- Holds a mower's blade motor and moves it up and down to set the cutting height over 45 mm, from 15 to 60 mm.
- Datum: spindle axis, z = 0 on the guard's face that the cup's floor stands on.
- Motor: 63 mm across, 100 mm long, 22 mm pilot, four M4 screws on a 25 mm radius. It needs cooling air from above.
- Below: the blade guard, with a socket of 81.2 mm, a locating peg, 3.95 mm at its root, at radius 25 mm, and eight air slots at radius 32 to 36.4 mm, 32° each.
- Guide: a fixed bore of 86.6 mm, 52 mm high, with two opposite keyways 6.3 mm wide, out to radius 47.9 mm. They are 50 mm long and shut at the foot; the dial shuts their tops.
- A hand dial turns in place above the guide: bore 86.7 mm, three inner lugs at 15 mm lead, reaching in to radius 40.85 mm. They meet the cup between z = 49 and 94 mm. The dial's top, where the height is read, is 15 mm above them.
- A snap lid with twelve air slots closes the top.
- Loads: 25 N hanging, 10 N m twist from an obstacle.
- The owner must be able to read the height.
- 10,000 a year.

The cup must rise without turning, or it would wind up the motor's lead. Two keys, 6 mm wide and 5 mm high, run in the keyways. At 10 N m each takes 10 / (2 × 0.0455) = 110 N, about 4 MPa in shear. The force acts 5.3 mm out from the key's root, so bending there is greater: 110 × 5.3 / (5 × 6² / 6), or 19 MPa, which is still little for glass-filled nylon.

The outside is 81 mm, with a three-start thread out to 86 mm. Its lead angle is 15 / (π × 83.5), or 3.3°, so the hanging weight can't turn the dial. The thread's crests and four plain rings below them guide the cup in the bore.

Glass-filled nylon is stiff and stands the motor's warmth. The wall is 2.5 mm at the top and thickens downward with draft. It leaves at least 5 mm round the motor for air, which leaves through eight slots, 670 mm² in all, in the 3 mm floor.

Moulding the thread in two halves avoids an unscrewing tool. Flats along the parting line free the ridges as the halves open. One flat also carries the height marks, every 5 mm from 20 to 60 mm. With lines alone the owner couldn't read the height, only count, so figures 3 mm high stand above the marks for 25, 30, 40, 50 and 60 mm, in the 4.5 mm between one mark and the next. They are printed in white on the black nylon, as moulded ones would catch when the halves open. The flat lies 0.65 mm inside the dial's lugs, so these don't rub the print. The lid's skirt reaches 6.5 mm down over the rim and covers the places for 15 and 20. The lid's designer is asked to print these two on the skirt, also 3 mm high: 20 from 0.2 mm above its lower edge, and 15 from 3.7 mm. Each is then the first figure above the dial's top at its height. The lid is snapped on with them over the marks. A groove near the rim takes the lid's bead.

CAD program (CadQuery, mm):

```python
"""Motor cup. Its origin is under the blade, 28 below the brief's z = 0. Flats along the mould's parting free the thread."""

import math
import cadquery as cq

TAPER, LEAST_TAPER = 1.0, 0.6   # degrees on walls; on ribs, bosses and bores
DRAFT, LEAST_DRAFT = math.tan(math.radians(TAPER)), math.tan(math.radians(LEAST_TAPER))
WALL = 3.0
CLEAR_D = 4.4
DECK_PEG = 4
KEY_WIDTH = 6
KEY_R = 47.6
KEY_Z = (69, 74)
CUT_HEIGHT = 30
LEAD, STARTS, CREST_R, CUP_R, THREAD_Z, THREAD_FLANK, LUG_Z = 15, 3, 43, 40.5, (77, 127), 20, 137   # THREAD_Z: the middles of its first and last ridge
CUP_FLOOR = 28
CUP_TOP = 140
CUP_RINGS = (37, 64)
VENTS = 8
VENT_R = (32, 36.4)
VENT_ARC = 32
BLADE_PILOT_D = 22
BLADE_MOTOR_SCREW_R = 25
DIAL_TOP = 152
TICKS, TICK = range(20, 61, 5), (0.5, 0.4)   # cutting heights, read at the dial's top; width, depth. Figures for 25, 30, 40, 50 and 60 are printed above their marks


def spread(first, last, count):
    return [first + (last - first) * i / (count - 1) for i in range(count)]


def revolved(profile, arc=360, start=0):
    """Turns a profile of (r, z) about the piece's z axis."""
    return (cq.Workplane("XZ").polyline(profile).close()
            .revolve(arc, (0, 0, 0), (0, 1, 0))
            .rotate((0, 0, 0), (0, 0, 1), start))


def vents(z0, z1):
    """The slots by which a fan on the blade's hub, under the guard, draws cooling air down past the motor."""
    slots = cq.Workplane("XY")
    for i in range(VENTS):
        slots = slots.add(revolved([(VENT_R[0], z0), (VENT_R[1], z0), (VENT_R[1], z1), (VENT_R[0], z1)],
                                   VENT_ARC, (360 * i + 180) / VENTS - VENT_ARC / 2))
    return slots


def thread_arc(root_r, tip_r, width, arc):
    """A length of right-handed thread, centred on +x at z = 0; width is its thickness at the pitch line."""
    def half(r):
        return width / 2 - (r - (CUP_R + CREST_R) / 2) * math.tan(math.radians(THREAD_FLANK))
    rise = LEAD * arc / 360
    return (cq.Workplane("XZ")
            .polyline([(root_r, -half(root_r)), (tip_r, -half(tip_r)), (tip_r, half(tip_r)), (root_r, half(root_r))])
            .close()
            .sweep(cq.Workplane(obj=cq.Wire.makeHelix(LEAD, rise, CUP_R)), isFrenet=True)
            .rotate((0, 0, 0), (0, 0, 1), -arc / 2)
            .translate((0, 0, -rise / 2)))


pitch, inside = LEAD / STARTS, CUP_R - 2.5
threads = cq.Workplane("XY")
ridge = thread_arc(CUP_R - 0.6, CREST_R, pitch / 2 - 0.15, 176)
for side in (0, 1):
    first = THREAD_Z[0] + (LUG_Z - CUT_HEIGHT + pitch / 2 + side * LEAD / 2 - THREAD_Z[0]) % pitch
    for k in range(int((THREAD_Z[1] - first) / pitch) + 1):
        threads = threads.add(ridge.rotate((0, 0, 0), (0, 0, 1), 180 * side).translate((0, 0, first + k * pitch)))

rings = [p for z in spread(*CUP_RINGS, 4) for p in ((CUP_R, z - 2), (CREST_R, z - 0.8), (CREST_R, z + 0.8), (CUP_R, z + 2))]
cup = revolved([
    (BLADE_PILOT_D / 2 + 0.05, CUP_FLOOR), (CUP_R - 0.5, CUP_FLOOR), (CUP_R, CUP_FLOOR + 0.5), *rings,
    (CUP_R, CUP_TOP - 6), (CUP_R - 0.7, CUP_TOP - 5.2), (CUP_R - 0.7, CUP_TOP - 2.8), (CUP_R, CUP_TOP - 2.6), (CUP_R, CUP_TOP - 0.5), (CUP_R - 0.5, CUP_TOP),   # groove for the lid's bead
    (inside, CUP_TOP), (inside - (CUP_TOP - CUP_FLOOR) * LEAST_DRAFT, CUP_FLOOR + WALL),
    (BLADE_PILOT_D / 2 + 0.6, CUP_FLOOR + WALL), (BLADE_PILOT_D / 2 + 0.05, CUP_FLOOR + WALL - 0.5),
])
cup = cup.union(threads)

flat = [(-25, CUP_R - 0.3 - 25 * DRAFT), (0, CUP_R - 0.3), (25, CUP_R - 0.3 - 25 * DRAFT), (25, CUP_R + 9), (-25, CUP_R + 9)]
flat_z = (KEY_Z[0] - 1.5, THREAD_Z[1] + 6.5)
beyond = cq.Workplane("XY", origin=(0, 0, flat_z[0])).polyline(flat).close().extrude(flat_z[1] - flat_z[0])
cup = cup.cut(beyond).cut(beyond.rotate((0, 0, 0), (0, 0, 1), 180))

tick = cq.Workplane("XY").polyline([(x, TICK[1] - y) for x, y in flat]).close().extrude(TICK[0])
for height in TICKS:
    cup = cup.cut(tick.translate((0, 0, DIAL_TOP - height)))

keys = (cq.Workplane("XY", origin=(0, 0, KEY_Z[0]))
        .pushPoints([(0, side * (KEY_R + CUP_R - 1) / 2) for side in (-1, 1)])
        .box(KEY_WIDTH, KEY_R - CUP_R + 1, KEY_Z[1] - KEY_Z[0], centered=(True, True, False)))
cup = cup.union(keys)

underside = cq.Workplane(cq.Plane(origin=(0, 0, CUP_FLOOR), xDir=(1, 0, 0), normal=(0, 0, -1)))
cup = (cup.copyWorkplane(underside)
       .polarArray(BLADE_MOTOR_SCREW_R, 45, 360, 4)
       .hole(CLEAR_D, WALL))
cup = (cup.copyWorkplane(underside)
       .pushPoints([(BLADE_MOTOR_SCREW_R, 0)])
       .cskHole(DECK_PEG + 0.1, DECK_PEG + 0.1 + 2 * 0.4, 90, WALL))
cup = cup.cut(vents(CUP_FLOOR, CUP_FLOOR + WALL))

result = cup
```
